A servo motor's rotor core, 50 mm long, is stacked from one kind of sheet, a million of them a year. It is pressed on a 30.04 mm shaft that has a groove 4 mm wide, with its floor 13.5 mm from the axis. Twenty arched magnets are bonded on the outside in two rows of ten; each has an inner radius of 29 mm, spans 33° and is 1.3 mm thick at its edges. The rows must stand 3° apart to quieten the cogging against a twelve-slot stator. Peak torque is 14.3 N m and top speed 3000 rpm.

To get two angles from one sheet, the tab in its bore stands 1.5° off a pole. Turn the rear half of the stack over and its poles move to the other side, 3° in all. That is half of the 6° cogging step of ten poles and twelve slots.

The sheet is 0.5 mm M400-50A, stamped with bonding varnish into packs of fifty. A compound die cuts bore and rim in one stroke, so they stay true to each other. The 30 mm bore presses on by 0.04 mm. Even if the 3.9 mm tab took all the torque, it would see 1000 N over 1.3 × 50 mm, about 15 MPa.

Outside, the sheet is 58 mm across. Ten ribs, 1.2 mm wide, place the magnets in the 1.5 mm gaps between them. At 0.6 mm high they stay below the magnets' edges.

The part in CadQuery (millimetres):

```python
"""Rotor lamination. The tab stands half the skew off a pole: the rear half of the stack is turned over."""

import cadquery as cq

LAMINATION_T = 0.5
POLES, SKEW = 10, 3
ROTOR_D = 58
ROTOR_BORE = 30
RIB_W, RIB_H = 1.2, 0.6
TAB_W = 3.9
TAB_H = 1.3

lamination = (
    cq.Workplane("XY")
    .circle(ROTOR_D / 2)
    .circle(ROTOR_BORE / 2)
    .extrude(LAMINATION_T)
    .polarArray(ROTOR_D / 2, 90 + SKEW / 2 + 180 / POLES, 360, POLES)
    .rect(2 * RIB_H, RIB_W)
    .extrude(LAMINATION_T)
    .moveTo(0, ROTOR_BORE / 2)
    .rect(TAB_W, 2 * TAB_H)
    .extrude(LAMINATION_T)
)

result = lamination
```
